This plate closes the hub of a three-blade folding propeller and supports the free ends of its hinge posts. Take its underside as the datum.

- Three posts come up 9.6 mm from the shaft, 120 degrees apart. They are 3.73 mm across at the datum, narrow by half a degree a side, and end 1.5 mm above it.
- From one moulding to another, a post's distance from the shaft may be out by 0.07 mm. Any two halves must still go together.
- Each post brings 123 N outward, half of a blade's pull at 29,000 rpm, and must be supported with less than 0.1 mm of slack.
- The plate rests on a boss about 9.5 mm across; a nut with a 10.5 mm flange presses on top. The shaft is 5 mm.
- It should stay on its posts while the nut is off.
- 2,000 a year, and spares.

Round holes would either bind or sit loose when two mouldings differ by 0.07 mm. Each post therefore gets a short radial slot, 0.2 mm longer than wide. Its flanks are 0.04 mm narrower than the post and grip it, which keeps the plate on when the nut is off. Its outer end is nominally 0.02 mm tight against the post, so the plate shares the pull from the start; in the worst pair of mouldings it begins 0.05 mm free. The spare length is on the inner side, where no load acts. The slots taper with the posts.

The plate is 1.5 mm thick, level with the post ends. Around each post it forms a lobe 8.8 mm across. The two strips beside a slot are together 7.7 mm², so 123 N gives 16 MPa on average, well under the 62 MPa at which polycarbonate yields.

It is moulded: the small taper comes free in the tool, and spares stay cheap.

The part in CadQuery (millimetres):

```python
"""Upper hub. Three short radial slots taper as the posts do, and grip them by their flanks. Each slot's outer end lies against its post, and shares the blade's pull."""

from math import acos, atan2, cos, degrees, hypot, radians, sin, tan
import cadquery as cq

HUB_D = 28
HUB_HIGH = 7
HUB_PLATE = 1.5
HUB_BORE = 5.1
HUB_WAIST = 5.4
WAIST_FILLET = 1.5
HINGE_R = 9.6
HINGE_D = 3.8
POST_GRIP = 0.04
EYE_D = HUB_D - 2 * HINGE_R
POST_SLOT = 0.2  # between the centres of the upper hub's slots, which run inward from HINGE_R: two mouldings differ by up to 0.07 there
DRAFT = 0.5


def polar(r, angle):
    return r * cos(radians(angle)), r * sin(radians(angle))


def hub_plan():
    """Three eyes, joined by straight flanks that are tangent to the eyes and the waist."""
    lean = (HUB_WAIST - EYE_D / 2) / HINGE_R
    far = (HINGE_R + EYE_D / 2 * lean, EYE_D / 2 * (1 - lean**2) ** 0.5)
    far_r, far_angle = hypot(*far), degrees(atan2(far[1], far[0]))
    corner_r = HUB_WAIST / cos(acos(lean) - radians(60))  # where neighbouring flanks meet

    plan = cq.Workplane("XY").moveTo(*polar(corner_r, -60))
    for angle in (0, 120, 240):
        plan = (
            plan.lineTo(*polar(far_r, angle - far_angle))
            .threePointArc(polar(HUB_D / 2, angle), polar(far_r, angle + far_angle))
            .lineTo(*polar(corner_r, angle + 60))
        )
    return plan.close()


def post_d(z):
    """A hinge post's diameter, z above its root."""
    return HINGE_D - 2 * z * tan(radians(DRAFT))


hub = (
    hub_plan()
    .extrude(HUB_PLATE)
    .edges("|Z")
    .filter(lambda e: hypot(e.Center().x, e.Center().y) < HINGE_R)
    .fillet(WAIST_FILLET)
)
hub = hub.cut(cq.Workplane("XY").circle(HUB_BORE / 2).extrude(HUB_PLATE))

slot_width = post_d(HUB_HIGH - 2 * HUB_PLATE) - POST_GRIP
slots = (
    cq.Workplane("XY")
    .polarArray(HINGE_R - POST_SLOT / 2, 0, 360, 3)
    .slot2D(POST_SLOT + slot_width, slot_width)
    .extrude(HUB_PLATE, taper=DRAFT)
)

result = hub.cut(slots)
```
